- Purpose: turn a finger's swing into a fine sliding movement of a block plane's sole plate.
- Datum: pivot axis, on the flat iron seat that the lever lies on.
- Pivot pin: 2.8 mm rivet end, fixed in the lever.
- The plate's 5 mm stud stands 11 mm from the pivot and must be pushed along the line through both, out to 14 mm and back. The lever's own ends of travel must stop it.
- A knob on the stud clamps the lever in any position. Its bearing face is 14 mm across; its 24 mm rim starts 5.5 mm above the lever.
- The finger needs at least 8 mm of grip beyond that rim. Nothing may reach more than 25 mm sideways from the pivot.
- Loads: 5 N to move the plate; a hard 60 N push at the tip against a stop.
- Dry indoor use with damp hands; 20,000 a year.

An eccentric slot does the whole job in one flat stamping of 1.5 mm S355, zinc plated. Over a 52° swing the slot's middle moves from 11 to 14.15 mm from the pivot. The extra 0.15 mm takes up the play of a 5.3 mm slot on a 5 mm stud. The slot's ends are the stops.

The outline follows the clamp: a 10 mm radius round one end of the slot and 8 mm round the other, so the knob's 7 mm radius face always lies on metal.

The finger tab reaches 34 mm from the pivot, nearly 12 mm past the knob's rim at both ends of the swing and 9.7 mm in the middle. It is 6.5 mm wide. A 60 N push on its free 13.5 mm bends it to 60 × 13.5 / 10.6 = 76 MPa, low for this steel. The slot is left soft, so wear there needs a trial.

The part in CadQuery (millimetres):

```python
"""Mouth lever."""

import math

import cadquery as cq

MOUTH_TRAVEL = 3
SHEET = 1.5
CAM_R = 11
CAM_SWING, CAM_PLAY = 52, 0.15
LOBE_R, FAR_LOBE_R, EYE_R = 10, 8, 4.2
TAB_L, TAB_W, TAB_ANGLE = 34, 6.5, 17
RIVET_HOLE = 2.9


def polar(radius, angle):
    """The vector of a length and an angle in radians."""
    return cq.Vector(radius * math.cos(angle), radius * math.sin(angle))


def cam_point(share):
    """The middle of the lever's eccentric slot, from the closed (0) to the open mouth (1)."""
    return polar(CAM_R + share * (MOUTH_TRAVEL + CAM_PLAY), math.radians(180 - share * CAM_SWING))


# The two lobes and their common tangents
near, far = cam_point(0), cam_point(1)
span = far - near
heading = math.atan2(span.y, span.x)
lean = math.acos((LOBE_R - FAR_LOBE_R) / span.Length)
start = near + polar(LOBE_R, heading - lean)
lobes = (
    cq.Workplane("XY")
    .moveTo(start.x, start.y)
    .lineTo(*(far + polar(FAR_LOBE_R, heading - lean)).toTuple()[:2])
    .threePointArc(far + polar(FAR_LOBE_R, heading), far + polar(FAR_LOBE_R, heading + lean))
    .lineTo(*(near + polar(LOBE_R, heading + lean)).toTuple()[:2])
    .threePointArc(near - polar(LOBE_R, heading), start)
    .close()
    .extrude(SHEET)
)

eye = cq.Workplane("XY").circle(EYE_R).extrude(SHEET)
tab = (
    cq.Workplane("XY")
    .transformed(rotate=(0, 0, 180 - TAB_ANGLE))
    .center((TAB_L + CAM_R) / 2, 0)
    .slot2D(TAB_L - CAM_R, TAB_W)
    .extrude(SHEET)
)

# The sharp corners where the eye and the tab meet the lobes
lever = (
    lobes.union(eye)
    .union(tab)
    .edges("|Z")
    .edges(cq.selectors.BoxSelector((-2 * CAM_R, -EYE_R, -1), (0, LOBE_R, SHEET + 1)))
    .fillet(1.5)
)

# The eccentric slot
cam = cq.Edge.makeThreePointArc(*map(cam_point, (0, 0.5, 1)))
cam_center = cam.arcCenter()
slot_r = 5 / 2 + CAM_PLAY


def slot_side(share, distance):
    """A point beside the middle of the slot, outward for a positive distance."""
    point = cam_point(share)
    return point + (point - cam_center).normalized() * distance


slot_start = slot_side(0, slot_r)
slot = (
    cq.Workplane("XY")
    .moveTo(slot_start.x, slot_start.y)
    .threePointArc(slot_side(0.5, slot_r), slot_side(1, slot_r))
    .threePointArc(far + cam.tangentAt(1).normalized() * slot_r, slot_side(1, -slot_r))
    .threePointArc(slot_side(0.5, -slot_r), slot_side(0, -slot_r))
    .threePointArc(near - cam.tangentAt(0).normalized() * slot_r, slot_start)
    .close()
    .extrude(SHEET)
)

rivet_hole = cq.Workplane("XY").circle(RIVET_HOLE / 2).extrude(SHEET)

result = lever.cut(rivet_hole).cut(slot)
```
